Upper left wall of a laser cutter's cabinet, above the base. It frames a service hatch and a port to the laser tube's output end and the first mirror. The tube itself is changed through the right wall's port.

Positions are (from the cabinet's front, above the floor), in mm:

- Corners flush with the neighbouring skins: (0, 718), (0, 952), (155, 992), (1090, 992), (1090, 718). The folded top and rear skins end against its inner face; the base's side wall continues below 718.
- Hatch leaf, flush when shut: (54, 742), (755, 742), (755, 960), (175, 960), (54, 936). It swings outward on pins near its lower edge, held by lugs welded inside this wall.
- Port cover, flush: 185.2 wide x 203.2 high, centred at (961, 862), on strips welded inside.
- An extractor keeps the inside below room pressure, so that smoke stays in.
- 300 a year.

The folded skins above and behind bring their own bends, so this wall can be one flat, laser-cut blank of 1.5 mm DC01. It is welded along its edges and coated with the cabinet.

The hatch opening follows the leaf with 2 mm all round. That is room for the swing, the paint and the welded frame's error. The port's cover is screwed down and never swings, so its opening is only 0.8 mm larger each way, 186 x 204.

The openings leave narrow bands: 22 mm below the hatch, 30 mm above it and 28 mm above the port. On their own they would be limp. Welded to the top skin and to the base's wall, they are held along their length. The 111 mm left between hatch and port ties top and bottom together.

Lugs and strips are welded on inside, so the outer face stays plain.

The model, in FreeCAD:

```python
"""Left upper side."""

import FreeCAD as App
import Part
from FreeCAD import Vector

TOP_DEPTH = 1090
SILL = 718
BROW = 952
TOP = 992
SLOPE_RUN = 155
T = 1.5
GAP = 2
HATCH_FRONT, HATCH_REAR, HATCH_LOW, HATCH_HIGH, HATCH_CLIP = 54, 755, 742, 960, (175, 936)
PORT_Y = 961
PORT_Z = 862
PORT = (186, 204)
EZ = Vector(0, 0, 1)


def shifted(points, by):
    """The closed line through points, moved to its left."""
    spots, moved = [Vector(x, y, 0) for x, y in points], []
    for k, p in enumerate(spots):
        before, after = p - spots[k - 1], spots[(k + 1) % len(spots)] - p
        a, b = EZ.cross(before.normalize()), EZ.cross(after.normalize())
        q = p + (a + b) * (by / (1 + a.dot(b)))
        moved.append((q.x, q.y))
    return moved


HATCH = [(HATCH_FRONT, HATCH_LOW), (HATCH_REAR, HATCH_LOW), (HATCH_REAR, HATCH_HIGH), (HATCH_CLIP[0], HATCH_HIGH), (HATCH_FRONT, HATCH_CLIP[1])]


def roof(rear, low):
    """This wall's outer line, from the rear over the top and the slope to the foot of the front."""
    return [(rear, TOP), (SLOPE_RUN, TOP), (0, BROW), (0, low)]


def plate(points):
    """A plate of the sheet's thickness, centred on x = 0, with (y, z) points as its outline."""
    corners = [Vector(-T / 2, y, z) for y, z in points]
    return Part.Face(Part.makePolygon(corners + corners[:1])).extrude(Vector(T, 0, 0))


sheet = plate(roof(TOP_DEPTH, SILL) + [(TOP_DEPTH, SILL)])
hatch = plate(shifted(HATCH, -GAP))
port = Part.makeBox(T, PORT[0], PORT[1], Vector(-T / 2, PORT_Y - PORT[0] / 2, PORT_Z - PORT[1] / 2))

result = sheet.cut(hatch).cut(port)
Part.show(result)
```
